- Castor that carries the two tail rollers of a pool cleaning robot and makes it curve when it runs tail first.
- Datum: the pivot axis; heights are from the pool floor.
- Rollers: two side by side, 43 mm across, 22 mm long each, on one 5 × 50 mm steel pin, 16 mm behind the pivot and 21.5 mm up.
- Tray: roof at 52 mm; bearing bore 8.2 mm at the roof, narrowing by 0.6° a side up to 68 mm; above it a 12 mm washer and a 3.5 mm thread-forming screw. The pocket is 66 mm wide and starts 14 mm ahead of the pivot.
- Swing: 10° each way, to 4 mm posts that hang to 45.5 mm, 16 mm to each side and 30.2 mm behind.
- A tooth under the roof, 45 mm behind, hangs to 49.5 mm with flanks 35° off vertical. The fork must stay on one side of it, yet pass it by a twist of the hand.
- Load: 65 N upward at the axle if the full robot is set down tail first.
- Sandy pool water, no grease. 50,000 a year.

The fork turns ungreased in water and needs a spring, so acetal does both jobs in one moulding. A 3 mm bridge joins two 3 mm cheeks, 45.1 mm apart at the axle, which gives the rollers 1.1 mm of end play.

The pivot is 8 mm at its foot, tapers with the bore and stands on an 11 mm thrust shoulder. Set down hard, 65 N × 16 mm bends it to about 21 MPa. Two pads over the axle stop 0.6 mm short of the roof and take the rest of a knock.

A tongue 10 mm wide and 1.8 mm thick runs back from the bridge, with a peg that overlaps the tooth by 1.5 mm. It bends over the 20 mm between bridge and peg: 3 × 1.8 × 1.5/(2 × 20²) is 1% strain, at about 7 N. Ramps of 35° let a twist click it past. The bridge's rear edge, 25 mm behind the pivot, meets the posts at 10°. Slides form the cheeks' outer faces and pin holes.

The part in CadQuery (millimetres):

```python
"""Steering fork. A castor for the tail rollers; the origin is on the floor under its pivot. Nose first they trail, and the robot runs nearly straight.
Tail first they lead and swing over to a stop, and the run curves. The peg on the sprung tongue keeps the fork to the left or the right"""

import math
import cadquery as cq

WALL = 2.5
DRAFT = 1.0
PLAY = 0.3  # between mouldings, wide enough to pass sand
PRESS = 0.1
FAR = 260  # beyond every piece
SIDES = (-1, 1)
LARGE_PILOT = 2.8
ROLLER_R = 21.5
ROLLER_LENGTH = 22
ROLLER_PIN = 5
TAIL_ROOF = 52
FORK_TOP = 48.5
FORK_THICK = 3
FORK_FRONT = -8
FORK_REAR = 25
FORK_PIVOT = 8
FORK_COLLAR = 68
TRAIL = 16
FORK_TONGUE = (10, 48)
TONGUE_THICK = 1.8
PEG_R = 45
PEG_SIZE = (0.6, 4, 2.5)
PEG_RAMP = 35
FORK_EYE = 6
THRUST_RING = 11
FORK_PAD = (2.4, 6, 0.6)  # pads over the axle take a knock to the roof: width, length, gap


def slope(degrees):
    return math.tan(math.radians(degrees))


def post(d, z0, z1, draft):
    """A round boss or core pin, d across at z0; it narrows toward z1 by the draft."""
    height = abs(z1 - z0)
    return cq.Solid.makeCone(d / 2, d / 2 - height * slope(draft), height, cq.Vector(0, 0, z0), cq.Vector(0, 0, z1 - z0))


def peg(z, rise):
    """The fork's peg (rise 1) or the tray's tooth (rise -1), standing on z. The flanks are ramps, so that a twist of the hand clicks the one over the other."""
    crest, length, height = PEG_SIZE
    root = crest / 2 + height * slope(PEG_RAMP)
    return (
        cq.Workplane("XZ", origin=(0, PEG_R, 0))
        .polyline([(-root, z), (root, z), (crest / 2, z + rise * height), (-crest / 2, z + rise * height)])
        .close()
        .extrude(length / 2, both=True)
    )


inner, under = ROLLER_LENGTH + 2 * PLAY, FORK_TOP - FORK_THICK
outer, foot = inner + FORK_THICK, ROLLER_R - FORK_EYE
cheeks = [(TRAIL - FORK_EYE, foot), (TRAIL + FORK_EYE, foot), (FORK_REAR, under), (FORK_REAR, FORK_TOP), (FORK_FRONT, FORK_TOP), (FORK_FRONT, under)]
pad_width, pad_length, pad_gap = FORK_PAD

fork = (
    cq.Workplane("YZ")
    .polyline(cheeks)
    .close()
    .extrude(outer, both=True)
    .edges("|X")
    .edges("<Z")
    .fillet(FORK_EYE - PLAY)
)
gap = cq.Workplane("XY", origin=(0, 0, foot)).rect(2 * inner, 2 * FAR).extrude(under - foot, taper=DRAFT / 2)
axle = cq.Workplane("YZ", origin=(0, TRAIL, ROLLER_R)).circle((ROLLER_PIN - PRESS) / 2).extrude(FAR, both=True)
fork = fork.cut(gap).cut(axle)

# tongue and peg
tongue = (
    cq.Workplane("XY", origin=(0, FORK_TONGUE[1] / 2, FORK_TOP))
    .rect(*FORK_TONGUE)
    .extrude(-TONGUE_THICK)
    .edges("|Z")
    .fillet(2)
)
fork = fork.union(tongue).union(peg(FORK_TOP, 1))

# pads over the axle
pads = (
    cq.Workplane("XY", origin=(0, 0, FORK_TOP))
    .pushPoints([(s * (inner + outer) / 2, TRAIL) for s in SIDES])
    .slot2D(pad_length, pad_width, 90)
    .extrude(TAIL_ROOF - FORK_TOP - pad_gap, taper=DRAFT)
)
fork = fork.union(pads)

# thrust shoulder and pivot
fork = (
    fork.union(post(THRUST_RING, FORK_TOP, TAIL_ROOF, draft=DRAFT))
    .union(post(FORK_PIVOT, TAIL_ROOF, FORK_COLLAR + PLAY, draft=0.6 * DRAFT))
    .cut(post(LARGE_PILOT + PRESS, FORK_COLLAR + PLAY, under, draft=0.6 * DRAFT))
    .cut(post(THRUST_RING - 2 * WALL, under, TAIL_ROOF - 1, draft=4 * DRAFT))
)

result = fork
```
